The front of a survey boat's instrument box is open, 124 x 130 mm outside, and this piece closes it against spray while cooling what is fixed behind it. Measured from its centre, x to port and z up, M3 screws go into the box at (±56, ±59) and draw it onto a soft seal; a 4 W logger, 66 x 84 mm, is held at (14, ±47) and a 2 W video transmitter, 30 x 26 mm, at (-35, -14) and (-35, -50). A 1 W camera with a 14 mm barrel, fixed there too, looks out at (-35, 7) through a glass disc 24 mm across and 2 thick. Air reaches 45 °C; the yearly number is 30.

Seven watts must leave through this face, so it is aluminium, milled from stretched 45 mm plate in one set-up, then tumbled, black anodised and painted white outside, except in the glass's seat. With fins only 3 mm high, in still air at about 10 W/m²K, 0.018 m² of surface would give 7 / 0.18 = 39 °C of rise. On a 45 °C day that is 84 °C in the shade. Sun of 700 W/m² on 0.016 m² of black face would add 10 W, and 17 / 0.18 = 94 °C of rise makes 139 °C. Electronics are seldom rated above 85 °C, so a black panel with such low fins would be some 54 °C too hot. White paint takes up about 0.3 of the sun, or 3.4 W, and the three fins are 40 mm high, at x = 22, 37 and 52. Their 11 mm gaps let air rise freely, and the camera sees past them up to 54° to port. About half of the 10 W/m²K is radiation, which leaves only from the outline, 0.024 m² with the outer fins' sides; air takes the other half from all 0.042 m². The rise is 10.4 / (0.12 + 0.21) = 32 °C, which makes 77 °C. It still needs a test in the sun. Moving air will help.

The panel is 123.4 x 129.4 mm and 2 mm thick, flat inside so that both units lie tight against it. On the outside, over the logger's port side and just past it, stand three upright fins, 4 mm wide, 104 long and 40 high.

The glass needs more depth than 2 mm of plate allows, so a 32 mm boss rises by 3 mm. It has a seat 24.5 mm across and 2 deep over an 18 mm hole. Four 3 mm holes take pressed studs for the units, and four of 3.4 mm pass the box's screws.

CAD program (build123d, mm):

```python
"""Scanner panel. Its inner face lies on z = 0 and its outside, painted white, looks toward +z.

The origin is the panel's centre; x points to port and y up, so the brief's z is y here.
Heights of the box, its screws and the lens count from a level 169 mm below the centre (BOX_MID).
"""

from build123d import *

SIDES = (1, -1)  # port, starboard
CLEAR = {3: 3.4, 4: 4.5, 5: 5.5, 6: 6.6}  # clearance holes
BOX_W = 124
BOX_FLOOR = 104
BOX_TOP = 234
BOX_R = 6
PANEL_T = 2
FIN_X, FIN_W, FIN_L, FIN_H = (22, 37, 52), 4, 104, 40
BOSS_H = 3  # depth for the glass, beyond the plate's
PANEL_SCREWS = [(s * (BOX_W / 2 - 6), z) for s in SIDES for z in (BOX_FLOOR + 6, BOX_TOP - 6)]
LENS_AT = (-35, 176)
LENS_D = 24
LENS_T = 2
LOGGER, LOGGER_AT, VIDEO, VIDEO_AT = (66, 84, 22), (14, 0), (30, 26, 8), (-35, -32)  # bolted flat to the panel on heat paste
EAR_HOLE = 5
BOX_MID, BOX_H = (BOX_FLOOR + BOX_TOP) / 2, BOX_TOP - BOX_FLOOR


def panel_outline(inset, mode=Mode.ADD):
    RectangleRounded(BOX_W - 2 * inset, BOX_H - 2 * inset, max(BOX_R - inset, 3), mode=mode)


LENS, LENS_BOSS, LENS_SEAT, LENS_HOLE = (LENS_AT[0], LENS_AT[1] - BOX_MID), LENS_D + 8, LENS_D + 0.5, LENS_D - 6
PANEL_STUDS = [(x, y + e * (size[1] / 2 + EAR_HOLE)) for (x, y), size in ((LOGGER_AT, LOGGER), (VIDEO_AT, VIDEO)) for e in SIDES]


def panel_blank():
    with BuildSketch(mode=Mode.PRIVATE) as blank:
        panel_outline(0.3)
    return blank.sketch


with BuildPart() as panel:
    extrude(panel_blank(), amount=PANEL_T)
    with BuildSketch(Plane.XY.offset(PANEL_T)):
        with Locations(*[(x, 0) for x in FIN_X]):
            Rectangle(FIN_W, FIN_L)
    extrude(amount=FIN_H)
    with BuildSketch(Plane.XY.offset(PANEL_T)):
        with Locations(LENS):
            Circle(LENS_BOSS / 2)
    extrude(amount=BOSS_H)
    with Locations((*LENS, PANEL_T + BOSS_H)):
        CounterBoreHole(LENS_HOLE / 2, LENS_SEAT / 2, LENS_T)
    with Locations(*[(x, z - BOX_MID) for x, z in PANEL_SCREWS]):
        Hole(CLEAR[3] / 2)
    with Locations(*PANEL_STUDS):
        Hole(1.5)

result = panel.part
```
